This is the side of a desk's left pedestal that faces the sitter's knees. Datum: pedestal mid-depth (y, rearward) and the side's lower edge (z).

- Front: a stile, 19 mm thick, with its rear edge at y = -270 and a groove there 6.2 wide, 9 deep.
- Rear limit y = 338; desktop underside at z = 596; plywood floor at z = 0, with two 8 mm dowels standing 18 mm out of it at y = ±220, midway in the side's thickness.
- Drawer face: a 6 mm back panel centred at y = 327. Three slides on 9 mm spacers, at z = 165.5, 384.5 and 505.5, with screws at y = -227, -3 and 221. A board guide screwed at y = ±170, z = 561.
- Knee face: a slide at z = 536.5, screws at y = -227 and 61. A removable 19 mm panel centred at y = 305.5, with a locating dowel at z = 303 and M6 countersunk bolts at z = 73 and 533.
- Load: about 260 N from a file slide, drawer fully out: half of 445 N of files and about 70 N of drawer.
- Wood moisture shifts 4% a year; 60 needed.

At 608 mm from stile to rear edge, solid oak would move 9 mm and carry the slide screws with it. I choose 19 mm veneered plywood, routed from both faces.

- The front edge has a tongue 6 thick and 8.5 long, which leaves 0.5 mm for glue at the bottom of the stile's groove.
- A groove 6.2 wide and 6 deep takes the back panel.
- The M6 bolts pass through 6.6 mm holes, countersunk to 13.5 on the drawer face so that their heads stay flush. The locating dowel's hole is blind, 13 deep, from the knee face.
- Pilots behind the spacers are only 6.5 deep, since the spacer takes the first 9 mm of the screw's grip. Those for the knee-side slide are 15.5 deep.
- Two 8 mm dowel holes in the lower edge, 19 deep at y = ±220, place the side on the floor.

CAD program (CadQuery, mm):

```python
"""Left inner side."""

import cadquery as cq

T = 19  # 3/4 in: frames, tops and thick plywood
PLY = 6  # panels, backs and drawer bottoms
FIT = 0.2  # room in grooves, housings and mortises
RUN = 0.5
GROOVE, HOUSING = 9, 6  # depths for framed panels and for backs
STUB = GROOVE - RUN
DOWEL_D, DOWEL_L, DOWEL_IN = 8, 30, 12
PILOT = 2.9
SMALL_PILOT = 2.5
PILOT_L = 15.5
FRONT, BACK = -333, 343
DEPTH, MID = BACK - FRONT, (BACK + FRONT) / 2
FOOT_H = 128
DESK_Z = 762
CASE_Z, UNDER_Z = FOOT_H + T, DESK_Z - T
CASE_H = UNDER_Z - CASE_Z
STILE = 68
SIDE_RAIL_L = DEPTH - 2 * STILE
RAIL_H = 26
RAIL_ZS = (160, 465, 598, 707)
APRON_Z = 601
APRON_H = 49
MODESTY_Y = 301
BACK_Y = BACK - 11  # middle of the back panels
CASE_DOWELS = (-220, 220)
MODESTY_DOWEL_Z = 450
MODESTY_BOLT_ZS = (220, 680)
BOLT_CLEAR = 6.6
BOLT_HEAD = 13.5
GUIDE_SCREWS, GUIDE_SCREW_Z = (-170, 170), 708
SLIDE_ZS = [(low + high) / 2 for low, high in zip(RAIL_ZS, RAIL_ZS[1:])]
PENCIL_SLIDE_Z = (APRON_Z + APRON_H + UNDER_Z - RAIL_H) / 2
SLIDE_SET_BACK = 2
SLIDE_Y = FRONT + T + SLIDE_SET_BACK
CHANNEL_SCREWS = (90, 314, 538)  # from the front end, on the 32 mm grid of stock slides
PENCIL_SCREWS = (90, 378)
SPACER_T = 9

# Faces to drill: points are (z, y) on the drawer side, (y, z) on the knee side and (y, x) on the bottom
drawer_side = cq.Workplane("ZY", origin=(-T / 2, 0, 0))
knee_side = cq.Workplane("YZ", origin=(T / 2, 0, 0))
bottom = cq.Workplane("YX")

# Tongued at its front edge into the stile
panel = cq.Workplane("XY", origin=(0, -SIDE_RAIL_L / 2, 0)).box(
    T, (SIDE_RAIL_L + DEPTH) / 2, CASE_H, centered=(True, False, False)
)
tongue = cq.Workplane("XY", origin=(0, -SIDE_RAIL_L / 2 - STUB, 0)).box(
    PLY, SIDE_RAIL_L / 2 + STUB, CASE_H, centered=(True, False, False)
)
back_housing = cq.Workplane("XY", origin=(-T / 2, BACK_Y - MID, 0)).box(
    HOUSING, PLY + FIT, CASE_H, centered=(False, True, False)
)
piece = panel.union(tongue).cut(back_housing)

# Dowel and bolts of the modesty panel
modesty_mid = MODESTY_Y + T / 2 - MID
piece = (
    piece.copyWorkplane(knee_side)
    .pushPoints([(modesty_mid, MODESTY_DOWEL_Z - CASE_Z)])
    .hole(DOWEL_D, DOWEL_IN + 1)
    .copyWorkplane(drawer_side)
    .pushPoints([(z - CASE_Z, modesty_mid) for z in MODESTY_BOLT_ZS])
    .cskHole(BOLT_CLEAR, BOLT_HEAD, 90)
)

# Pilots for the drawer slides and guides
piece = (
    piece.copyWorkplane(drawer_side)
    .pushPoints([(z - CASE_Z, SLIDE_Y + y - MID) for z in SLIDE_ZS for y in CHANNEL_SCREWS])
    .hole(SMALL_PILOT, PILOT_L - SPACER_T)
    .copyWorkplane(knee_side)
    .pushPoints([(SLIDE_Y + y - MID, PENCIL_SLIDE_Z - CASE_Z) for y in PENCIL_SCREWS])
    .hole(SMALL_PILOT, PILOT_L)
    .copyWorkplane(drawer_side)
    .pushPoints([(GUIDE_SCREW_Z - CASE_Z, y) for y in GUIDE_SCREWS])
    .hole(PILOT, PILOT_L)
)

# Dowels in the bottom edge
result = (
    piece.copyWorkplane(bottom)
    .pushPoints([(y, 0) for y in CASE_DOWELS])
    .hole(DOWEL_D, DOWEL_L - DOWEL_IN + 1)
)
```
